Two opposed racks, module 1.25 and 20°, with pitch lines 12.5 mm either side of a fixed axle, must move equally and oppositely by 31.75 mm in a gripper; the gear between them normally carries little, but 546 N per side if one jaw is blocked. Starting from the face of the axle's collar on which the gear rests, the racks are 12.67 mm round bars with their axes 2.3 mm up, and a fixed cover lies 7.3 mm up. It turns on the 9.98 mm axle in a bought flanged bush, 10 × 12 × 7 mm with an 18 mm flange 1 mm thick; 600 a year, greased for life.

A pitch radius of 12.5 mm at module 1.25 means 20 teeth. A width of 7 mm fills the space available and gives 546 / (7 × 1.25 × 0.32) = 195 MPa at the root with a jaw blocked. That load, on small flanks, calls for 16MnCr5, hobbed and case hardened, with bore and faces ground afterwards.

The teeth are thinned by 0.05 mm to leave backlash, small enough to keep the jaws centred.

The bush is pressed into a 12 mm bore. Its flange sits in a recess 18.5 mm wide and 0.8 mm deep, so it stands 0.2 mm proud and runs against the cover in place of the steel. That makes 7.2 mm in all and leaves 0.1 mm of end play. The recess still leaves 1.7 mm of metal under the tooth roots. A 1 mm chamfer at the bore clears the bend of the flange.

CAD program (build123d, mm):

```python
"""Pinion. The face at Z = 0 rests on the axle's collar."""

import math
from build123d import *

LEAD_IN = 0.3  # at the mouth of a fit
MODULE, TEETH, PRESSURE_ANGLE, BACKLASH = 1.25, 20, 20, 0.05
PITCH_R = MODULE * TEETH / 2
TOOTH_PITCH = math.pi * MODULE
PINION_W = 7
PINION_BORE = 12
PINION_FLANGE_D = 18
PINION_FLANGE_T = 1
PINION_RECESS_D, PINION_RECESS = PINION_FLANGE_D + 0.5, 0.8  # the flange stands proud of it, and runs against the cover


def rim(part, d, z):
    """The round edge of that diameter at that height."""
    return part.edges().filter_by(GeomType.CIRCLE).filter_by(lambda e: abs(2 * e.radius - d) < 1e-3 and abs(e.arc_center.Z - z) < 1e-3)


pressure = math.radians(PRESSURE_ANGLE)
base, tip, root = PITCH_R * math.cos(pressure), PITCH_R + MODULE, PITCH_R - 1.25 * MODULE
half = (TOOTH_PITCH / 2 - BACKLASH) / (2 * PITCH_R) + math.tan(pressure) - pressure  # half a tooth, at the base circle

def flank(r, side):
    roll = math.acos(min(base / r, 1))
    angle = half - (math.tan(roll) - roll)
    return r * math.cos(angle), side * r * math.sin(angle)

radii = [base + (tip - base) * (k / 5) ** 2 for k in range(6)]
with BuildSketch() as tooth:
    with BuildLine():
        for side in (1, -1):
            Line((0, 0), flank(base, side))
            Spline([flank(r, side) for r in radii])
        ThreePointArc(flank(tip, -1), (tip, 0), flank(tip, 1))
    make_face()
with BuildPart() as pinion:
    with BuildSketch():
        Circle(root)
        with PolarLocations(0, TEETH):
            add(tooth.sketch)
    extrude(amount=PINION_W)
    with Locations((0, 0, PINION_W)):
        CounterBoreHole(PINION_BORE / 2, PINION_RECESS_D / 2, PINION_RECESS)
    chamfer(rim(pinion, PINION_BORE, PINION_W - PINION_RECESS), PINION_FLANGE_T)  # clears the bend of the bush
    chamfer(rim(pinion, PINION_BORE, 0), LEAD_IN)

result = pinion.part
```
